- Keeps boots and dropped tools from sliding off the side of a small service landing, about 5 m up on a welding machine.
- One on each side of the landing: 80 a year.
- Datum: the landing's top face. It stands on an 8 mm steel floor, between a ladder stile and a guard post, both 40 square. The clear distance between them is 375. The post is welded on last, up against the plate's end.
- EN ISO 14122 asks for 100 of height above the floor, and for no gap over 500 below the next rail. That rail's underside is 577 above the floor.
- Load: a boot pushing 300 N sideways at the top edge.
- Indoors, painted with the guard.

The standard fixes the height and the posts fix the length, so this is a piece of flat bar: 100 × 5 in S235, sawn to 375. It needs no holes, because floor, stile and post are all steel and it can be welded to each of them.

At 100 high it leaves 577 - 100 = 477 to the rail above, inside the 500 allowed.

For the thickness I ignore the ends and let the weld along the floor take the whole kick: 300 × 100 / (375 × 5² / 6) = 19 MPa. Thinner would also hold, but 5 mm welds to the 8 mm floor without burning through and doesn't dent under boots. Flat bar also comes with rolled edges, so only the two sawn ends need deburring.

The part in OpenSCAD (millimetres):

```openscad
// Toe plate, drawn lying flat. In use it stands on the landing with its edge at y = -50, and y points up.

$fn = 96;

LADDER_X = -730;
STILE = 40;
GUARD_X = -315;
TOE_H = 100;
TOE_T = 5;

GUARD_L = GUARD_X - LADDER_X - STILE;

// A sawn flat along x, lying on z = 0.
module flat_bar(length, width, thickness) {
    translate([0, -width / 2, 0])
        cube([length, width, thickness]);
}

flat_bar(GUARD_L, TOE_H, TOE_T);
```
